An equipment shelf rides on top of a gantry's carriage, on two stands. This part is the lower front piece of a stand.

Datum: the rear edge of the carriage plate's top.
- Below: the plate's top, 35 mm deep, with an upright M10 thread 17.5 mm forward. Behind it a roller block continues at the same height.
- Above: the stand's next piece, 20 mm wide, whose flat underside is 65 mm up and reaches 85 mm forward. It needs support to its front end.
- Behind: that piece's heel comes down 85 mm to the rear.
- One long M10 screw clamps the whole stack from the shelf down; a second one goes down through the heel.
- Load on a stand: 200 N of weight, and 500 N sideways, 118 mm up, when the carriage hits a buffer.
- 40 a year.

The piece has to fill a 65 mm gap and reach 50 mm further forward at the top than at the bottom. Seen from the side that is a simple outline, so it is laser-cut from 20 mm aluminium plate, as wide as the piece above it.

It stands on the plate and on the roller block behind, from 84 mm to the rear, which leaves 1 mm to the heel. The front edge slopes up from the plate to 45 mm and then rises straight, so the overhang is carried by a thick wedge.

The stand is narrow, and the clamped screws keep it upright: 500 N × 118 mm is 59 N m, or about 3 kN on each of a stand's two screws at 10 mm from the edge. The laser can't make the screw's hole, which runs the full height inside the plate. It is drilled from the edge at 11 mm.

CAD program (CadQuery, mm):

```python
"""Post foot. x points forward from the brief's datum, and z up; the carriage plate's top lies at z = 280."""

import cadquery as cq

CLEAR = {4: 4.5, 5: 5.5, 6: 6.6, 8: 9, 10: 11, 12: 13.5, 16: 17.5, 24: 26}
RAIL_EDGE_Z = 200
GUIDE_V = (-27, 80)
PLATE_T = 35
PLATE_Z = RAIL_EDGE_Z + GUIDE_V[1]
POST_T = 20
POST_SCREWS = (-115, PLATE_T / 2)
POST_X, POST_HEEL, POST_Z = (-150, 85), -85, (345, 370)


def stand_plate(points, screws):
    """One of the three flat pieces that stand on each other under the shelf; screws: the places of those that pass through this piece."""
    top = max(z for _, z in points)
    return (
        cq.Workplane("XZ")
        .polyline(points)
        .close()
        .extrude(POST_T / 2, both=True)
        .edges("|Y")
        .fillet(3)
        .copyWorkplane(cq.Workplane("XY", origin=(0, 0, top)))
        .pushPoints([(x, 0) for x in screws])
        .hole(CLEAR[10])
    )


rear, front, top = POST_HEEL + 1, POST_X[1], POST_Z[0]

result = stand_plate([(rear, PLATE_Z), (PLATE_T, PLATE_Z), (front, top - 20), (front, top), (rear, top)], POST_SCREWS[1:])
```
